- Four of these clamp the three aluminium housings of a motor end to end; 32,000 a year.
- Datum is the top of the spring washer under the head. The washer is 5.1 × 9.2 × 1.2 mm.
- An M5 thread in cast aluminium starts 152.2 mm below the datum: 9 mm of thread, 10.2 mm drilled, flat bottom.
- The holes on the way are 5.6 mm.
- The head lies in a pocket open to the rear and to the outside. The pocket's wall is 5.2 mm from the bolt's axis.
- Each bolt needs 1 kN of clamping for torque, side load and shock, and gets 4 kN at assembly. From 20 to 110 °C, 151 mm of aluminium grows under it.
- Outdoor-grade washdown; painted over with the motor.

Heat is the larger load. Aluminium outgrows steel by 0.1 % over 90 K, which adds 212 MPa to a 4.48 mm shank, or 3.3 kN. With the preload that makes 7.3 kN, 514 MPa in the M5 thread. Class 8.8 has a proof stress of 580, only 13 % more, so I harden 23MnB4 to class 10.9, with 830.

The bolt is headed and its thread rolled. The shank is therefore drawn at the pitch diameter, 4.48 mm, and the thread rises from it to 5. It is 160 mm long, so 7.8 mm enter the aluminium's thread and the tip stays clear of the hole's bottom. Sixteen millimetres are threaded.

The tip has to find its thread unseen, at the end of a 5.6 mm hole. Square and 5 mm across, it could start askew and spoil the aluminium. It therefore has a chamfer of 0.5 mm at 45°, down to 4 mm; 7.3 mm of full thread still engage.

A socket wrench for a hexagon head is about 11.5 mm across and would hit the pocket's wall. The head is round, 8.5 mm, with a 4 mm hexagon socket.

The motor's paint covers only the head. Water can creep through the washer's split and the housings' joints to the shank, and bare steel would rust there. After hardening, the bolt therefore gets a zinc flake coating all over, 5 µm thick. That adds 0.02 mm to the thread's pitch diameter, and tolerance 6g leaves 0.024 mm for it.

CAD program (FreeCAD, mm):

```python
"""Tie bolt. Its shank has the pitch diameter, from which the thread is rolled; its tip is chamfered to find the hole's thread unseen.

It is coated all over with 5 µm of zinc flake, which the sizes here leave out.
"""

import math
import FreeCAD as App
import Part
from FreeCAD import Vector

TIE_L, TIE_SHANK, TIE_THREAD, TIE_HEAD, TIE_SOCKET, TIE_SOCKET_L = 160, 4.48, 16, 8.5, 4, 2.75  # M5 tie bolt, head as ISO 4762
LEAD_IN = 0.5


def half_section(corners):
    """Half of a turned shape, as (radius, z)."""
    points = [Vector(r, 0, z) for r, z in corners]
    return Part.Face(Part.makePolygon(points + points[:1]))


def rim(shape, radius, z):
    """The circular edges of a turned shape at a radius and height."""
    return [e for e in shape.Edges if isinstance(e.Curve, Part.Circle)
            and abs(e.Curve.Radius - radius) < 1e-6 and abs(e.Curve.Center.z - z) < 1e-6]


d, shank, head = 5, TIE_SHANK / 2, TIE_HEAD / 2
bolt = half_section([(0, -TIE_L), (d / 2 - LEAD_IN, -TIE_L), (d / 2, LEAD_IN - TIE_L), (d / 2, TIE_THREAD - TIE_L), (shank, TIE_THREAD - TIE_L), (shank, 0), (head, 0), (head, d), (0, d)]).revolve(Vector(0, 0, 0), Vector(0, 0, 1), 360)
bolt = bolt.makeFillet(0.2, rim(bolt, shank, 0))
bolt = bolt.makeFillet(LEAD_IN, rim(bolt, head, d))

corner = TIE_SOCKET / 2 / math.cos(math.radians(30))
hexagon = [Vector(corner * math.cos(math.radians(60 * i)), corner * math.sin(math.radians(60 * i)), d) for i in range(6)]
socket = Part.Face(Part.makePolygon(hexagon + hexagon[:1])).extrude(Vector(0, 0, -TIE_SOCKET_L))

result = bolt.cut(socket)
Part.show(result)
```
